A pipe wrench's jaw shank rocks 3° each way in its housing, and a guide has to bring it back to the middle without hindering its sliding. Design that guide. Datum: shank axis at the nut's bearing face, x toward the tail, y toward the handle.

The steel shank is 31 mm in y and 17 mm in z, with thread crests every 5.08 mm along both edges. At the pivot, x = -13, the front wall leaves 1.5 mm beside the shank, flat over 9 mm of width. That gap must pass 13.5 kN from shank to wall. Toward the mouth a groove, from z = -7.5 to 2.4, deepens to y = -20.7. One side wall has a recess to z = 11.5, from x = -45.7 to -31.3, or -50.7 to -11.8 near the front wall. On the rear side a coil spring, 11 mm across at x = -38.5, presses forward with 35 N; its near end is at y = 17.3. The guide must balance it. Oily, gritty; 6,000 a year.

The coil's 35 N acts 25.5 mm from the pivot, so the guide must answer with about 0.9 N m. I make guide and spring one piece: 1.3 mm spring steel strip, blanked soft, formed, then hardened and tempered.

A runner and a tongue lie side by side on one tail. The tail fills the 1.5 mm gap with 0.2 mm to spare and is 7.6 mm wide, so it rests on the flat of the wall. The tongue is 36 mm long and tapers from about 8 mm to 2 mm, to bend evenly. It presses in the groove with about 20 N on a 46 mm arm. Formed to the shape that it has there, it would not press at all, so its bend is set 3.8° further from the shank, which puts the free tip 2.4 mm further out. The model draws this free shape; the groove presses the tongue back as the guide goes in. It works close to its elastic limit, so the slit beside it ends wide and round.

A 12 mm strap runs through the side recess, which stops the guide travelling with the shank. It ends in a pad whose lips hold the coil between them. Runner, tail and pad end in 15° lips, so no thread crest meets an edge. Bends have a 5.2 mm inside radius, four thicknesses.

The model, in FreeCAD:

```python
"""Leaf spring."""

import math
import FreeCAD as App
import Part
from FreeCAD import Vector

MAJOR = 31.75
SHANK_Y = 15.5
SHANK_Z = 8.5
LEAF_T, LEAF_R, LIP_L, LIP_ANGLE = 1.3, 5.2, 3, 15
GUIDE_Y, PAD_Y = SHANK_Y + 0.1 + LEAF_T / 2, SHANK_Y + 0.5 + LEAF_T / 2
GUIDE_FROM, NARROW_FROM, GUIDE_TO, RUNNER_Z, PAD_L, PAD_Z = -52, -17, -4.5, 3.8, 15, 5.5
STRAP_FROM, STRAP_TO, FOOT_FROM, FOOT_TO, TAPER_Y, STRAP_Z = -44.5, -32.5, -49.5, -13, 8.5, 11
TONGUE_X = -23
TONGUE_L = 36
TONGUE_ANGLE = math.radians(6 + 3.8)  # 6 as it sits in the groove, and 3.8 more when free
TONGUE_Z, TIP_Z, TIP_W, SLIT_Z, SLIT_FROM, SLIT_TO, SLIT_END_W = 6.5, 3.5, 2, 1.8, -42, -21, 4
SLIT = [(TONGUE_X - TONGUE_L, TIP_W - TIP_Z), (SLIT_TO, SLIT_Z), (SLIT_TO, SLIT_Z + SLIT_END_W), (SLIT_FROM, SLIT_Z)]  # x, z
LIP_X, LIP_Y = LIP_L * math.cos(math.radians(LIP_ANGLE)), LIP_L * math.sin(math.radians(LIP_ANGLE))
TONGUE_TIP = (TONGUE_X - TONGUE_L * math.cos(TONGUE_ANGLE), -GUIDE_Y - TONGUE_L * math.sin(TONGUE_ANGLE))
COIL_X = (STRAP_FROM + STRAP_TO) / 2


def prism(points, direction):
    """A closed polygon, extruded."""
    return Part.Face(Part.makePolygon(points + points[:1])).extrude(direction)


def side_prism(outline):
    """An outline in x and z, extruded from the middle through the front wall."""
    return prism([Vector(x, 0, z) for x, z in outline], Vector(0, -MAJOR, 0))


def edges_along(shape, axis):
    """The edges of a shape that run along an axis."""
    return [e for e in shape.Edges if abs(e.tangentAt(e.FirstParameter).dot(axis)) > 0.9999]


def strip(path, z0, z1):
    """A length of the leaf spring from z0 to z1, bent away from the shank at the corners of its path."""
    points = [Vector(x, y, z0) for x, y in path]
    normals = [Vector(a.y - b.y, b.x - a.x, 0).normalize() for a, b in zip(points, points[1:])]
    mitres = [(m + n) * (LEAF_T / 2 / (1 + m.dot(n))) for m, n in zip(normals[:1] + normals, normals + normals[-1:])]
    left = [p + m for p, m in zip(points, mitres)]
    right = [p - m for p, m in zip(points, mitres)]
    inside, outside = abs(path[1][1]) - LEAF_T / 2, abs(path[1][1]) + LEAF_T / 2
    shape = prism(left + right[::-1], Vector(0, 0, z1 - z0))
    for y, radius in ((inside, LEAF_R + LEAF_T), (outside, LEAF_R)):
        corners = [e for e in edges_along(shape, Vector(0, 0, 1)) if abs(abs(e.CenterOfMass.y) - y) < 0.01]
        shape = shape.makeFillet(radius, corners)
    return shape


def lipped(x0, x1, y):
    """A path along the shank whose ends turn away from it, so that no crest meets an edge."""
    out = y + math.copysign(LIP_Y, y)
    return [(x0 - LIP_X, out), (x0, y), (x1, y), (x1 + LIP_X, out)]


def strap_block(inset):
    """A rounded block round the shank, inset from the outside of the strap."""
    y0, y1 = -GUIDE_Y - LEAF_T / 2 + inset, PAD_Y + LEAF_T / 2 - inset
    z0, z1 = -2 * STRAP_Z + inset, STRAP_Z - inset
    block = Part.makeBox(-GUIDE_FROM, y1 - y0, z1 - z0, Vector(GUIDE_FROM, y0, z0))
    return block.makeFillet(LEAF_R + LEAF_T - inset, edges_along(block, Vector(1, 0, 0)))


runner, tip = lipped(GUIDE_FROM, GUIDE_TO, -GUIDE_Y), TONGUE_X - TONGUE_L

# its foot is as long as the runner, which it stiffens
strap_outline = prism([Vector(x, y, RUNNER_Z) for x, y in [
    (STRAP_FROM, MAJOR), (STRAP_FROM, TAPER_Y), (FOOT_FROM, -TAPER_Y), (FOOT_FROM, -MAJOR),
    (FOOT_TO, -MAJOR), (FOOT_TO, -TAPER_Y), (STRAP_TO, TAPER_Y), (STRAP_TO, MAJOR),
]], Vector(0, 0, STRAP_Z))
strap_outline = strap_outline.makeFillet(
    4, [e for e in edges_along(strap_outline, Vector(0, 0, 1)) if abs(e.CenterOfMass.y) < TAPER_Y + 1]
)

# strap round the shank
strap = strap_block(0).cut(strap_block(LEAF_T)).common(strap_outline)
leaf = strap.fuse([
    strip(lipped(COIL_X - PAD_L / 2, COIL_X + PAD_L / 2, PAD_Y), -PAD_Z, RUNNER_Z),  # pad, with the coil between its lips
    strip(runner, SLIT_Z, RUNNER_Z),  # runner, on which four crests of the thread lie at once
    strip([TONGUE_TIP, (TONGUE_X, -GUIDE_Y), *runner[2:]], -TONGUE_Z, SLIT_Z),  # tongue as formed, before the groove presses it back
]).removeSplitter()

# it tapers so that it bends evenly, and the slit beside it ends wide and round
slit = side_prism([*SLIT, (tip, SLIT_Z)])
slit = slit.makeFillet(
    1.7, [e for e in edges_along(slit, Vector(0, 1, 0)) if abs(e.CenterOfMass.x - SLIT_TO) < 0.01]
)
taper = side_prism([(TONGUE_X - LEAF_T, -TONGUE_Z), (tip, -TIP_Z), (tip, -TONGUE_Z)])
# the tail lies on the flat of the front wall
tail = side_prism([(SLIT_TO, -TONGUE_Z), (NARROW_FROM, -RUNNER_Z), (0, -RUNNER_Z), (0, -TONGUE_Z)])
tail = tail.makeFillet(
    4, [e for e in edges_along(tail, Vector(0, 1, 0)) if abs(e.CenterOfMass.x - NARROW_FROM) < 0.01]
)
leaf = leaf.cut(slit).cut(taper).cut(tail)

# round the corners of the strips and of the strap's feet
corners = []
for edge in leaf.Edges:
    center = edge.CenterOfMass
    if abs(edge.Length - LEAF_T) < 0.005 and center.z < SHANK_Z:
        if center.y > 0 or not SLIT_FROM - 1 < center.x < FOOT_TO - 1:
            corners.append(edge)
result = leaf.makeFillet(LEAF_T / 2, corners)
Part.show(result)
```
